A small tracked machine needs a cross member, two per machine and 600 a year, that joins its two track units and carries the chassis between them. With heights from the ground and y from the centre plane, it meets the vertical inner faces of the track plates at y ±296, each with a 12 mm drain hole at height 129, and two lengthwise rails, 40 wide and centred at y ±220, rest on it with their undersides at 155; nothing may hang below 105. In a jolt this member's share of the ground's push is 2.7 kN upward at each track's centre, y ±372, and one track may climb a stone while the other doesn't, in mud and wet crop.

The ground force acts 152 mm outside the rail's middle, so each end sees 2,700 × 0.152 = 410 N m, together with twist when one track climbs. A closed box takes both.

I use 60 × 40 × 3 mm box tube in S235, laid flat. Its section modulus is about 6,900 mm³, which gives 59 MPa, low enough for welded joints that are shaken all day. Laid flat, it hangs only 40 mm below the rails and leaves 115 mm to the ground. The 60 mm side also gives a long weld on the track plate.

The tube is sawn square to 592 mm, the distance between the plates, and has no holes. All but the last 5 mm of water leaves through the plates' drain holes, which open into the tube's ends. It is welded into the chassis and powder coated with it.

The model, in build123d:

```python
"""Cross tube. Its length lies along z here, with the machine's centre plane at z = 0, and its 40 mm height along y, with y = 0 at 135 above the ground."""

from build123d import *

TRACK_Y = 372
PLATE_GAP = 136
INNER_T = 8
INNER_Y = TRACK_Y - PLATE_GAP / 2
TUBE_WALL = 3
CROSS_TUBE = (60, 40)


def box_section(width, height):
    with BuildSketch(mode=Mode.PRIVATE) as sketch:
        RectangleRounded(width, height, TUBE_WALL + 1)
        RectangleRounded(width - 2 * TUBE_WALL, height - 2 * TUBE_WALL, 1, mode=Mode.SUBTRACT)
    return sketch.sketch


with BuildPart() as part:
    extrude(box_section(*CROSS_TUBE), INNER_Y - INNER_T, both=True)

result = part.part
```
